- Carries six sample cups between a rack and a press. Datum: its middle in x; y from the rack's front.
- Cups: 24 mm across, 15 high, flange 28 with its underside 3 above the base. They hang at 30 pitch, at y 37, bases level with the tray's underside. A 22 mm boss lifts each one from below.
- Rack: 215 between the sides, ledges 18 wide. Cone pegs, 7 across and 5 high, at (93.5, 5) and (-100.5, 5). Screw heads, 7.6 across, stop it behind at y 73.
- Fork: two prongs underneath, with 3 mm pins, 3 proud, at (±75, 63).
- Dowels: seven, 3 x 10 mm, pressed in at 30 pitch from x -90 to 90, at y 64. They end flush with the tray's underside and stand 5 proud on top.
- It must not go into the rack upside down.
- Full weight 0.5 kg.
- 100 a year.

The outline has many openings but is flat, so I laser cut it from 5 mm 6061-T6, 212 x 67 mm, and mill only the recesses.

Each recess is 28.6 mm across and 2 deep. That leaves 3 mm under the flange, which puts the cup's base level with the underside. The hole below is 25 mm: 1.5 mm of flange rests on its edge, and the boss has 1.5 mm all round. The seats open forward into one window, with 5 mm fingers between them and a 5 mm bar across the front.

The two pegs do different jobs. The right one enters a close notch, 7.6 mm wide, and sets the tray both ways. The left one meets an open step and only keeps it square, so the pegs' spacing isn't critical. Because the notches differ, an upturned tray won't go home.

The fork's pins enter two 3.4 mm holes, countersunk from below to lead them in. Seven reamed holes for 3 mm dowels run along the back.

CAD program (build123d, mm):

```python
"""Tray. Six moulds hang by their flanges in its recesses. Slid in from behind between the rack's sides, it runs onto two cone pegs and drops in front of
two domed screw heads. Its two notches differ, so that it can't go home upside down."""

from build123d import *

UP = (0, 0, 1)
DOWN = (0, 0, -1)
CUT = Mode.SUBTRACT
CLEAR = {2.5: 2.9, 3: 3.4, 4: 4.5, 5: 5.5}
FORK_PIN = 227
DOWEL_HOLE = 2.97
PEG_X = 93.5
PEG_OFFSET = 7
PEG_Y = 5
PEG_D = 7
PEG_PLAY = 0.3
PEG_MOUTH = 2
TRAY_W, TRAY_FROM, TRAY_TO, TRAY_T, TRAY_BAR, TRAY_PIN_Y = 212, 2, 69, 5, 5, 64
SEAT_PITCH, SEAT_D, SEAT_Y, FINGER_Y, INDEX_Y = 30, 25, 37, 27, 63
SEATS = [SEAT_PITCH * (k - 2.5) for k in range(6)]
RECESS_D = 28.6
RECESS_DEEP = 2


def on_z(z, points):
    return [(x, y, z) for x, y in points]


FORK_PINS = [(SEATS[0], FORK_PIN), (SEATS[-1], FORK_PIN)]
TRAY_PINS = [(SEAT_PITCH * k, TRAY_PIN_Y) for k in range(-3, 4)]


def extrusion(plane, outline, start, end, mode=Mode.ADD):
    """An outline of corners (u, v) or (u, v, radius), extruded along the plane's normal."""
    with BuildSketch(mode=Mode.PRIVATE) as sketch:
        corners = [p[:2] for p in outline]
        turning = sum(a[0] * b[1] - a[1] * b[0] for a, b in zip(corners, corners[1:] + corners[:1]))
        Polygon(*(corners if turning > 0 else corners[::-1]), align=None)
        for u, v, radius in (p for p in outline if len(p) == 3 and p[2]):
            fillet(sketch.vertices().sort_by_distance((u, v, 0))[0], radius)
    extrude(plane.offset(start) * sketch.sketch, end - start, dir=plane.z_dir, mode=mode)


def along_z(outline, z0, z1, mode=Mode.ADD):
    extrusion(Plane.XY, outline, z0, z1, mode)


def pins(points, way, d, length, mode=Mode.ADD):
    with Locations(*(Plane(p, z_dir=way) for p in points)):
        Cylinder(d / 2, length, align=(Align.CENTER, Align.CENTER, Align.MIN), mode=mode)


def drill(points, way, d, depth):
    pins(points, way, d, depth, CUT)


def cone(points, way, d, small):
    with Locations(*(Plane(p, z_dir=way) for p in points)):
        Cone(d / 2, small / 2, (d - small) / 2, align=(Align.CENTER, Align.CENTER, Align.MIN), mode=CUT)


def clearance(points, way, m, thickness):
    drill(points, way, CLEAR[m], thickness)


def countersink(points, way, m, thickness):
    clearance(points, way, m, thickness)
    cone(points, way, 2.24 * m, m)


reach, side, half = SEATS[-1] + SEAT_D / 2, TRAY_W / 2, PEG_D / 2 + PEG_PLAY
root, corner = PEG_Y + half, -PEG_X - PEG_OFFSET + half + 1.5
notch = [(PEG_X - half - PEG_MOUTH, TRAY_FROM), (PEG_X - half, PEG_Y), (PEG_X + half, PEG_Y), (PEG_X + half + PEG_MOUTH, TRAY_FROM)]
with BuildPart() as piece:
    along_z([(corner, TRAY_FROM, 1), *notch, (side, TRAY_FROM, 2), (side, TRAY_TO, 2), (-side, TRAY_TO, 2), (-side, root, 2), (corner, root, 2)], 0, TRAY_T)
    drill([(PEG_X, PEG_Y, TRAY_T)], DOWN, 2 * half, TRAY_T)
    bar = TRAY_FROM + TRAY_BAR
    along_z([(-reach, bar, 6), (reach, bar, 6), (reach, FINGER_Y), (-reach, FINGER_Y)], 0, TRAY_T, CUT)
    with BuildSketch():
        with Locations(*((x, SEAT_Y - 6) for x in SEATS)):
            SlotCenterToCenter(12, SEAT_D, rotation=90)
    extrude(amount=TRAY_T, mode=CUT)
    drill([(x, SEAT_Y, TRAY_T) for x in SEATS], DOWN, RECESS_D, RECESS_DEEP)
    drill(on_z(TRAY_T, TRAY_PINS), DOWN, DOWEL_HOLE, TRAY_T)
    countersink([(x, INDEX_Y, 0) for x, _ in FORK_PINS], UP, 3, TRAY_T)  # leads the fork's dowels in

result = piece.part
```
